This piece carries the batteries and electronics of a partial hand prosthesis on the forearm, over a silicone socket about 61 mm wide and 52 mm thick, which a zip opens along the palm side from its rear rim to the wrist. Counting x from the socket's rear rim and angles from the thumb's side toward the back of the hand, it fastens to four M4 sleeve nuts, 6 mm across and standing 1.75 mm off the socket, under screw heads of 8.5 mm, at 21.5 mm/197°, 84 mm/195°, 21.5 mm/-12° and 90 mm/-12°. It houses two cells of 40 x 25 x 8 mm, a 40 x 22 mm board with a sounder, and a 28 x 13 x 5 mm switch module that the other hand can reach; cables of 3 and 2.3 mm leave for the hand, each with a loose loop to be covered at the wrist. A stump 87 mm wide and 43 mm thick at its widest, and about 50 mm thick at the heel of the hand, must get in, the rigid hand shell begins at x = 150 mm, and sweat and rain are daily. We need 100 a year, each to its wearer's scan.

Every cuff differs, so it is printed in PA12 straight from the scan and lacquered. The wall is 1.8 mm, but only 1.4 mm over the cells and about 0.9 mm along their outer edges.

A closed ring that fits the forearm would not pass the stump. The cuff covers 251 degrees and leaves about 50 mm open on the palm side, so the stump enters on edge. The heel of the hand is as thick as that opening: with 2 mm of silicone on either side, flesh and cuff must give about 4 mm to let it by.

Cells and board lie in pockets that open toward the arm, which keeps their lids out of the rain. Each pocket ends in a flat rim for a thin sealed lid. The cell pockets measure 41.5 x 25.8 mm. The board gets two posts for M2 inserts, a ledge under its free edge and a 2.5 mm sound port. A water-repellent acoustic vent, 6 mm across, must be stuck over the port from inside, and the cable holes and the notches for the cells' leads filled with sealant once the leads lie in them; left open, they let sweat and rain in.

A tongue reaches over the wrist to about x = 137 mm and stands up to about 9 mm off the socket, as cover for the cable loops. Two bridges inside take cable ties. The holes for the sleeve nuts are 6.4 mm, under flat spot faces. On the thumb's side, feet 11 mm across carry the wall down to the socket.

The model, in build123d:

```python
"""Cuff. A half shell on the back of the forearm: the unzipped silicone gapes through its open side."""

import math
from bisect import bisect
from build123d import *

TIE_BRIDGE, TIE_SLOT, TIE_ROOT = (6, 2.4, 3), (3.4, 1.8), 1.1  # bridges for cable ties: along the cable, across, high
BOND = 0.1
LIMB = [(0, -27, 36, -30, 26, 2.1, 0), (45, -30, 31, -27, 25, 2.1, 0), (90, -36, 27, -28, 22, 2.2, 0),
        (122, -38, 33, -28, 25, 2.2, 0), (152, -37, 46, -26, 31, 2.3, 0.08), (172, -36, 55, -25, 31, 2.5, 0.16),
        (192, -33, 56, -22, 22, 2.8, 0.24), (204, -28, 52, -17, 13, 3.2, 0.28), (216, -21, 44, -11, 6, 3.6, 0.28)]
HEEL, HYPOTHENAR, THENAR = (144, 224, 7, 12, 20), (188, 215, 6, 18, 26), (188, 12, 6, 12, 16)
WRIST_HEEL, WRIST_PAD, ULNA = (104, 222, 2.6, 14, 24), (116, 150, 2, 24, 16), (68, 203, 5, 20, 21)
WIRE_BED, SENSOR_BED = (176, 90, -4.5, 32, 25), (173, -48, -4, 20, 21)
BED_ENDS = [(187, 90, 1.8, 10, 21), (185, -48, 1.3, 7, 17)]
SHELL_SCREWS = [(171, 144), (169, 54), (167, 265), (168, 5)]  # x, angle
CUFF_SCREWS = [(21.5, 197), (84, 195), (21.5, -12), (90, -12)]
TONGUE_RIDGE, CUFF_BAND = (98, 58, 9, 39, 30), (57, 73, 3, 33, 106)
CUFF_WALL = 1.8
LAY = 0.25
BEAD_R = 1.2
BEAD_LIFT = 1.45
ZIP_ANGLE = 268
ZIP_RIDGE = (68, ZIP_ANGLE, 1.4, 82, 28)
TRUSS_D = 8.5
SPOT_H = 1.75
ANCHOR_D = 6
CUFF_REAR, CUFF_FRONT = 15, 96
CUFF_GAP, FOOT_D = (220, 329), 11  # degrees that are open on the palm side; the feet under its thumb-side screws
TONGUE_ANGLE = 62
TONGUE = [(90, 33), (100, 25), (112, 19), (126, 16), (136, 12), (137, 2), (133, -10), (122, -14), (105, -16), (90, -22)]
CUFF_BEAD = [(96, 222), (96, 200), (96, 175), (96, 150), (96, 125), (96.4, 106), (99, 94), (105, 89.4), (114, 87.5), (124, 86.6), (132, 83.4),
             (136.2, 73), (137.2, 62), (135, 51.5), (126, 46), (115, 40.6)]  # x, angle: the rolled front edge
CELL, CELL_PAD_T = (40, 25, 8), 0.5
CELL_POCKET, CELL_NOTCH = (CELL[0] + 1.5, CELL[1] + 0.8), (4.4, 2.6)
LID_T = 0.5
LID_LAP = 1.2
RIM_H = 7
TRUNK_HOLES = {"Motors": (-4.6, 3, 3.6), "Sensors": (3.5, 2.8, 2.8)}  # y, z and bore, in the box's front wall
CUFF_TIES = [(88, 52), (88, 34)]
CELL_PODS = [(65, 98), (65, 150)]
WRAP = [(26, 10.6), (33, 4.4), (38, 1.2), (43, 0), (86.5, 0), (89, 0.7), (91, 2.4), (93, 5.6), (95.5, 10.6)]  # x, drop from its full height
WRAP_ROUND = (62, 191)
BOX_AT, BOX_TILT, BOX_SIZE = (50, 40), 3, (56, 27, 10.5)
BOX_POCKET = (BOX_SIZE[0] - 3.2, BOX_SIZE[1] - 3.2)
BOX_BROW_AT, BOX_BROW = (24.2, 0, 7.1), (6.6, 21, 6.1)  # it joins the box's front wall to its roof, under the rising tongue
BOARD, BOARD_X, BOARD_POSTS, POST_H, POST_D = (40, 22, 1), -1, [(-3, -8), (8, -8)], 2.2, 5.6
BOARD_RADIO = (-15.2, 4.3)
RADIO_RECESS = (17, 11, 0.6)
SOUND_PORT_Z = 5.5
SOUND_PORT_D = 2.5
SWITCH_AT, SWITCH = (57, -9), (28, 13, 5)
LOW = (Align.CENTER, Align.CENTER, Align.MIN)
HIGH = (Align.CENTER, Align.CENTER, Align.MAX)
SUB = Mode.SUBTRACT


def sin(degrees):
    return math.sin(math.radians(degrees))


def cos(degrees):
    return math.cos(math.radians(degrees))


def polar(r, degrees):
    return r * cos(degrees), r * sin(degrees)


def outline(*points):
    """A face with these corners, facing up."""
    turning = sum(a[0] * b[1] - a[1] * b[0] for a, b in zip(points, points[1:] + points[:1]))
    return Face(Wire.make_polygon(points if turning > 0 else points[::-1]))


def near(sketch, *points):
    """The corners of a sketch that lie nearest to these points."""
    return [sketch.vertices().sort_by_distance((*p, 0))[0] for p in points]


def turned(*profile):
    """A solid of revolution about z, from its (radius, z) corners."""
    with BuildPart() as part:
        with BuildSketch(Plane.XZ):
            add(outline(*profile))
        revolve(axis=Axis.Z)
    return part.part


def oval(angle, fullness):
    r = (abs(cos(angle)) ** fullness + abs(sin(angle)) ** fullness) ** (-1 / fullness)
    return polar(r, angle)


def hoop(points):
    return Wire([Edge.make_spline(points, periodic=True, parameters=list(range(len(points) + 1)))])


def bead(points):
    """A round bead along a smooth line through the points."""
    path = Edge.make_spline(list(points))
    return Solid.sweep(Face(Wire.make_circle(BEAD_R, Plane(path @ 0, z_dir=path % 0))), path)


def limb_row(x):
    k = min(max(bisect([r[0] for r in LIMB], x) - 1, 0), len(LIMB) - 2)
    before, a, b, after = LIMB[max(k - 1, 0)], LIMB[k], LIMB[k + 1], LIMB[min(k + 2, len(LIMB) - 1)]
    h = b[0] - a[0]
    t = (x - a[0]) / h
    return [(1 + 2 * t) * (1 - t) ** 2 * a[i] + t * t * (3 - 2 * t) * b[i]
            + h * t * (1 - t) * ((1 - t) * (b[i] - before[i]) / (b[0] - before[0]) - t * (after[i] - a[i]) / (after[0] - a[0]))
            for i in range(1, 7)]


def swelling(shape, x, angle, edge=2):
    at, toward, height, along, around = shape
    return height * math.exp(-((x - at) / along) ** edge - (((angle - toward + 180) % 360 - 180) / around) ** edge)


def skin(x, angle, lift=0.0, shrink=1.0):
    """The point that stands lift above the socket's outer form."""
    def plain(x, angle):
        y0, y1, z0, z1, fullness, skew = limb_row(x)
        u, v = oval(angle, fullness)
        y, dy = (y0 + y1) / 2, u * (y1 - y0) / 2
        return Vector(x + skew * y, y, (z0 + z1) / 2), Vector(skew * dy, dy, v * (z1 - z0) / 2)

    centre, spoke = plain(x, angle)
    around, along = (c + s - centre - spoke for c, s in (plain(x, angle + 0.5), plain(x + 0.5, angle)))
    slant = around.cross(along).normalized().dot(spoke.normalized())
    rise = lift / slant + sum(swelling(s, x, angle) for s in (HEEL, HYPOTHENAR, THENAR, WRIST_HEEL, WRIST_PAD, ULNA))
    return centre + (spoke + spoke.normalized() * rise) * shrink


def socket_lift(x, angle):
    return sum(swelling(s, x, angle, 4) for s in (WIRE_BED, SENSOR_BED, *BED_ENDS)) + swelling(ZIP_RIDGE, x, angle, 8)


def cuff_lift(x, angle):
    return LAY + math.hypot(swelling(TONGUE_RIDGE, x, angle, 4), swelling(CUFF_BAND, x, angle, 8))


def seat(x, angle, lift=None, more=0.0, span=5):
    """A place on a layer over the socket: z outward, x toward the fingers."""
    def point(x, angle):
        return skin(x, angle, more + (lift(x, angle) if lift else 0))

    along, around = point(x + 3, angle) - point(x - 3, angle), point(x, angle + span) - point(x, angle - span)
    return Plane(point(x, angle), along, around.cross(along)).location


ROUND = range(ZIP_ANGLE - 360, ZIP_ANGLE, 9)


def layer(lift, more, start, end, count):
    """The solid inside a layer over the socket."""
    stations = [start + (end - start) * k / count for k in range(count + 1)]
    return Solid.make_loft([hoop([skin(x, a, lift(x, a) + more) for a in ROUND]) for x in stations])


def spot(place, *point):
    return (place * Pos(*point)).position


def way(place, *direction):
    return spot(place, *direction) - place.position


def screw_seats():
    """Where the screws' heads meet their anchors: the shell's, then the cuff's."""
    return [seat(*at, socket_lift, span=11) * Pos(0, 0, SPOT_H) for at in SHELL_SCREWS + CUFF_SCREWS]


def screw_hole():
    """Clearance for the anchor under a spot face."""
    return turned((0, -4), (ANCHOR_D / 2 + 0.2, -4), (ANCHOR_D / 2 + 0.2, 0), (TRUSS_D / 2 + 0.25, 0), (TRUSS_D / 2 + 0.25, 3), (0, 3))


CUFF_BRIDGES = [seat(*at, cuff_lift) * Rot(180, 0, 0) for at in CUFF_TIES]


def tie_bridge():
    """It stands on z = 0, and the cable lies on it along x."""
    with BuildPart() as part:
        with Locations((0, 0, -TIE_ROOT)):
            Box(*TIE_BRIDGE[:2], TIE_BRIDGE[2] + TIE_ROOT, align=LOW)
            Box(TIE_SLOT[0], TIE_BRIDGE[1], TIE_SLOT[1] + TIE_ROOT, align=LOW, mode=SUB)
    return part.part


def pod(length, width, height, flare, edge=1.5):
    """A rounded box over the cuff whose sides flare down into it."""
    with BuildPart() as part:
        with BuildSketch(Plane.XY.offset(-7)):
            RectangleRounded(length + 2 * flare[0], width + 2 * flare[1], 4)
        with BuildSketch(Plane.XY.offset(height)):
            RectangleRounded(length, width, 2.5)
        loft(ruled=True)
        fillet(part.edges().group_by(Axis.Z)[-1], edge)
    return part.part


CELL_LIDS, BOX_LID = [seat(*at, more=0.7) for at in CELL_PODS], seat(*BOX_AT, more=0.3)
CELL_SEATS = [place * Pos(0, 0, LID_T + CELL_PAD_T) for place in CELL_LIDS]
BOX_SEAT = seat(*BOX_AT) * Rot(0, BOX_TILT, 0)
BOX_ROOF = BOX_SIZE[2] - CUFF_WALL
BOARD_SEAT = BOX_SEAT * Pos(BOARD_X, 0, BOX_ROOF - POST_H) * Rot(180, 0, 0)
SOUND_PORT = BOX_SEAT * Pos(-BOX_POCKET[0] / 2, 0, SOUND_PORT_Z) * Rot(0, 90, 0)
SWITCH_SEAT = seat(*SWITCH_AT, more=1.2)


def cell_wrap(height):
    """The faceted wrap over both cells, which runs out into the cuff at both ends."""
    def section(x, height, half):
        corners = []
        for place in CELL_SEATS:
            for s in (1, -1):
                p, along = spot(place, 0, s * half, height), way(place, 1, 0, 0)
                corners.append(p + along * ((x - p.X) / along.X))
        corners = [skin(x, WRAP_ROUND[0], -1), *corners, skin(x, WRAP_ROUND[1], -1)]
        with BuildSketch(Plane.YZ.offset(x)) as sketch:
            add(outline(*[(p.Y, p.Z) for p in corners]))
            fillet(near(sketch, *[(p.Y, p.Z) for p in corners[1:-1]]), 3)
        return sketch.sketch

    return loft([section(x, height - drop, CELL[1] / 2 + 1.4 - 0.45 * drop) for x, drop in WRAP], ruled=True, mode=Mode.PRIVATE)


def lid_outline(pocket, play=0.0):
    with BuildSketch() as sketch:
        RectangleRounded(*[side + 2 * (LID_LAP + play) for side in pocket], 1 + LID_LAP + play)
    return sketch.sketch


def trunk_hole(name):
    return BOX_LID * Pos((BOX_POCKET[0] + LID_LAP) / 2, *TRUNK_HOLES[name][:2])


cell_top = CELL[2] + CELL_PAD_T
with BuildPart() as wrist:
    with Locations((CUFF_FRONT + 40, 0, 0)):
        Box(80, 140, 140)
    with BuildSketch(Plane(Rot(TONGUE_ANGLE - 90, 0, 0))):
        with BuildLine():
            Spline(*TONGUE)
            Line(TONGUE[-1], TONGUE[0])
        make_face()
    extrude(amount=60, dir=(0, *polar(1, TONGUE_ANGLE)), mode=SUB)
with BuildPart() as part:
    add(layer(cuff_lift, CUFF_WALL, CUFF_REAR, 150, 22))
    add(cell_wrap(cell_top + 1.4))
    with Locations(BOX_SEAT):
        add(pod(*BOX_SIZE, (2, 2)))
    with Locations(SWITCH_SEAT):
        add(pod(SWITCH[0] + 7, SWITCH[1] + 7, SWITCH[2], (3, 3), 1))
    add(layer(cuff_lift, 0, CUFF_REAR - 2, 152, 22), mode=SUB)
    add(wrist.part, mode=SUB)
    add(bead(skin(x, a, cuff_lift(x, a) + BEAD_LIFT) for x, a in CUFF_BEAD))
    extrude(Plane.YZ * outline((0, 0), polar(90, CUFF_GAP[0]), polar(90, CUFF_GAP[1])), 120, mode=SUB)
    # each pocket's walls come down to a flat rim for its lid
    for place, pocket in [*[(p, CELL_POCKET) for p in CELL_LIDS], (BOX_LID, BOX_POCKET)]:
        rim = Plane(place).offset(LID_T + BOND)
        extrude(rim * lid_outline(pocket), RIM_H)
        extrude(rim * lid_outline(pocket, 0.2), -4, mode=SUB)
    with Locations(BOX_SEAT * Pos(*BOX_BROW_AT)):
        Box(*BOX_BROW)
    with Locations(*[place * Pos(-CELL_POCKET[0] / 2, 0, 0) for place in CELL_LIDS]):
        Box(4, *CELL_NOTCH, align=LOW, mode=SUB)
    for name, (_, _, bore) in TRUNK_HOLES.items():
        with Locations(trunk_hole(name) * Rot(0, 90, 0)):
            Cylinder(bore / 2, 3, mode=SUB)
    for place, length, width, top in [*[(p, *CELL_POCKET, cell_top) for p in CELL_SEATS],
                                      (BOX_SEAT, *BOX_POCKET, BOX_ROOF), (SWITCH_SEAT, SWITCH[0] + 0.4, SWITCH[1] + 0.4, 8)]:
        with BuildSketch(Plane(place).offset(top)):
            RectangleRounded(length, width, 1)
        extrude(amount=-top - 3, mode=SUB)
    with Locations(*[BOARD_SEAT * Pos(*at) for at in BOARD_POSTS]):
        Cylinder(POST_D / 2, POST_H + 0.5, align=HIGH)
        Cylinder(1.5, 3.1, align=HIGH, mode=SUB)  # M2 heat-set inserts
    with Locations(BOARD_SEAT * Pos(0, BOARD[1] / 2 + 0.2)):
        Box(BOARD[0] - 6, 2, POST_H + 0.5, align=HIGH)  # ledge under the board's free edge
    with Locations(BOARD_SEAT * Pos(*BOARD_RADIO, 0.5 - POST_H)):
        Box(*RADIO_RECESS[:2], RADIO_RECESS[2] + 0.5, align=HIGH, mode=SUB)
    with Locations(SOUND_PORT):
        Cylinder(SOUND_PORT_D / 2, 8, mode=SUB)
    with Locations(*CUFF_BRIDGES):
        add(tie_bridge())
    with Locations(*screw_seats()[-2:]):
        Cylinder(FOOT_D / 2, SPOT_H - LAY, align=HIGH)
    mid_wall = layer(cuff_lift, CUFF_WALL / 2, CUFF_REAR, 150, 22)
    for place in screw_seats()[-2:]:  # both feet rise into the wall where it lifts off the socket
        add(Solid.make_cylinder(FOOT_D / 2, CUFF_WALL, Plane(place)) & mid_wall)
    with Locations(*screw_seats()[len(SHELL_SCREWS):]):
        add(screw_hole(), mode=SUB)

result = part.part
```
